A greenhouse machine has a wide front flap that swings up for cleaning. This member is the flap frame's edge along the hinges. Ten are needed a year.

Measured from the member's middle, along its length:
- Four hinge leaves, 64 mm wide, sit at ±550 and ±1,800. Each has two 6.5 mm holes, 40 mm apart.
- Six ribs, 30 mm square, butt against one side at ±85, ±1,085 and ±2,165, and are joined to it for good.
- Thin cover panels lie on the face opposite the hinges, 30 mm from the hinge leaves, and reach to ±2,180.
- The posts on either side leave 4,400 mm.
- A gas spring pushes on each end rib with 250 N. Take all of it on this member, at right angles to it.
- The air is damp, and the whole flap should stay near 23 kg so that one person can lift it.

The 30 mm between hinge leaves and panels sets the depth, and ribs of the same size weld flush to a 30 mm square tube. I take 6061 box with a 2 mm wall, sawn to 4,360 mm, which leaves 20 mm to each post.

The worst bending is at the outer hinges. The end rib lies 365 mm beyond them, so 250 N gives 91 N m. The section modulus is 1,960 mm³, so the stress is about 47 MPa, which 6061 bears even where welding has softened it.

Hinges and panels screw on from outside with 4.8 mm tapping screws, so the tube needs only 3.8 mm pilot holes through one wall: eight for the hinges on one face, and eight for the panels on the opposite face, at ±40, ±750, ±1,450 and ±2,130. A drilling jig places them. No nuts are needed inside a tube that nobody can reach into.

The part in CadQuery (millimetres):

```python
"""Flap hinge tube."""

import cadquery as cq

PILOT = 3.8
SLIM, SLIM_WALL = 30, 2
FLAP_HALF = 2180
HINGE_X = (-1800, -550, 550, 1800)
HINGE_SCREWS = (-20, 20)
FLAP_SKIN_X = (40, 750, 1450, 2130)


def both(values):
    return [s * v for s in (-1, 1) for v in values]


def box_section(plane, w, h, wall):
    return plane.rect(w, h).rect(w - 2 * wall, h - 2 * wall)


def drill(d, depth, z, points):
    return (
        cq.Workplane("XY", origin=(0, 0, z))
        .pushPoints(points)
        .circle(d / 2)
        .extrude(depth)
    )


def flap_tube():
    end = cq.Workplane("YZ", origin=(-FLAP_HALF, 0, 0))
    tube = box_section(end, SLIM, SLIM, SLIM_WALL).extrude(2 * FLAP_HALF)
    return tube.cut(drill(PILOT, -SLIM_WALL, SLIM / 2, [(x, 0) for x in both(FLAP_SKIN_X)]))


result = flap_tube().cut(
    drill(PILOT, SLIM_WALL, -SLIM / 2, [(x + dx, 0) for x in HINGE_X for dx in HINGE_SCREWS])
)
```
